Inside the loop of a carrier's rubber track, a cover keeps stones and hands away from the wheels; the vehicle is over its mass limit. In mm rearward and up from the vehicle's datum, it is held by M8 screws at (142, 288), (196, 146), (543, 136) and (750, 136), and by one into the top roller's axle at (552, 293). That roller is 150 mm in diameter, with the belt running over it. Road wheels turn at 145, 390 and 635, height 100; their 18 mm screw heads reach into the cover's plane and must be reachable with it fitted. So must the sprocket's six bolts, with 18 mm flanges on a 72 mm circle about (837, 154). The idler's 35 mm washer, at (2, 263), moves 15 forward and 40 rearward. 100 a year, for both sides.

To save mass the cover is 3 mm aluminium sheet, 5052-H32, laser-cut and powder coated. It stays flat and its holes are plain, so the same plate turns over for the other side.

The upper edge stays below 326, more than 35 mm inside the belt where it passes over the top roller. The rest of the outline is cut back round whatever moves or needs a spanner:

- A bite of 73 mm radius at the idler clears its washer by 12 mm even when the idler is fully slackened.
- Scallops of 53 mm radius leave each road wheel's screw open to a socket.
- The plate ends at about 823, where a bite of 57 mm radius round the sprocket's hub clears the sprocket bolts' flanges by about 10 mm.

Five 9 mm holes take the screws, with 0.5 mm all round for the supports' errors. Two rows of chevron slots, 3 mm wide, are cut in the same pass.

The cover doesn't keep hands away everywhere. Between the road wheels its lower edge is at 111 or more and the belt at 25, which leaves 86 mm open, and the idler and the rear of the sprocket are open too, so a hand can reach the places where the belt runs onto the wheels. A flat plate can't close these gaps round a moving belt and idler. So a warning sign for crushed hands, ISO 7010-W024, is stuck on it at (470, 250) after coating. The sign is 80 mm high and about 92 mm wide, and fits between the two rows of chevrons. It goes on whichever face will be the outer one, so the plate itself still suits either side. The sign only warns, and the gaps stay open: the vehicle's instructions must have the battery isolated before anyone reaches in.

CAD program (CadQuery, mm):

```python
"""Guard plate."""

import math
import cadquery as cq

CLEAR = {3: 3.4, 4: 4.5, 5: 5.5, 6: 6.6, 8: 9, 10: 11, 12: 13.5, 16: 17.5}  # ISO 273 medium
BELT_T = 17
LUG_H = 8
ROAD_D = 150
ROAD_YS, ROAD_Z = (145, 390, 635), LUG_H + BELT_T + ROAD_D / 2
IDLER = (2, 263)
ROLLER = (552, 293)
GUARD_T = 3
GUARD_SCREWS = ((142, 288), (196, 146), (543, 136), (750, 136))
SCALLOP_R, SCALLOP_SHIFT = 53, -6
GUARD_TOP = ((45, 308), (108, 311, 10), (122, 305, 10), (440, 315, 6), (448, 322, 6), (570, 326, 60), (657, 288, 3), (661, 279, 3), (754, 241, 6), (769, 242, 6), (836, 209))
GUARD_BOTTOM = ((836, 104), (640, 97), (620, 111), (138, 115), (45, 224))
GUARD_BITES = ((IDLER[0] - 2, 254, 73), (838, 156, 57))  # round the idler and the sprocket's hub
CHEVRON_ROWS = (((170, 212), 10, 25, 4), ((533, 202), 8, 26.2, -9))  # first point, count, pitch, slope
CHEVRON_RISE, CHEVRON_RUN, CHEVRON_W = 17, 9, 3


def polar(r, degrees):
    return r * math.cos(math.radians(degrees)), r * math.sin(math.radians(degrees))


def outline(points, thickness):
    """A polygonal plate; a third number rounds that corner."""
    body = cq.Workplane("XY").polyline([p[:2] for p in points]).close().extrude(thickness)
    for x, y, r in (p for p in points if len(p) == 3):
        body = body.edges(cq.selectors.NearestToPointSelector((x, y, thickness / 2))).fillet(r)
    return body


chevron = (
    cq.Workplane("XY")
    .center(CHEVRON_RUN / 2, CHEVRON_RISE / 2)
    .slot2D(
        math.hypot(CHEVRON_RUN, CHEVRON_RISE) + CHEVRON_W,
        CHEVRON_W,
        math.degrees(math.atan2(CHEVRON_RISE, CHEVRON_RUN)),
    )
    .extrude(GUARD_T)
)
chevron = chevron.union(chevron.mirror("XZ", (0, 0, 0)))

plate = outline([*GUARD_TOP, *GUARD_BOTTOM], GUARD_T)
for y, z, r in (*GUARD_BITES, *((y + SCALLOP_SHIFT, ROAD_Z - 1, SCALLOP_R) for y in ROAD_YS)):
    plate = plate.cut(cq.Workplane("XY").center(y, z).circle(r).extrude(GUARD_T))
    plate = (
        plate.edges("|Z")
        .filter(
            lambda e: abs(math.hypot(e.Center().x - y, e.Center().y - z) - r) < 0.01
            and abs(e.Center().y - z) > 0.01
        )
        .fillet(3)
    )

for first, count, pitch, slope in CHEVRON_ROWS:
    tilted = chevron.rotate((0, 0, 0), (0, 0, 1), slope / 2)
    for k in range(count):
        dx, dy = polar(k * pitch, slope)
        plate = plate.cut(tilted.translate((first[0] + dx, first[1] + dy, 0)))

plate = plate.cut(
    cq.Workplane("XY").pushPoints([*GUARD_SCREWS, ROLLER]).circle(CLEAR[8] / 2).extrude(GUARD_T)
)

# After coating, a warning sign ISO 7010-W024, 80 high, is stuck on the outer face with its middle at (470, 250)
result = plate
```
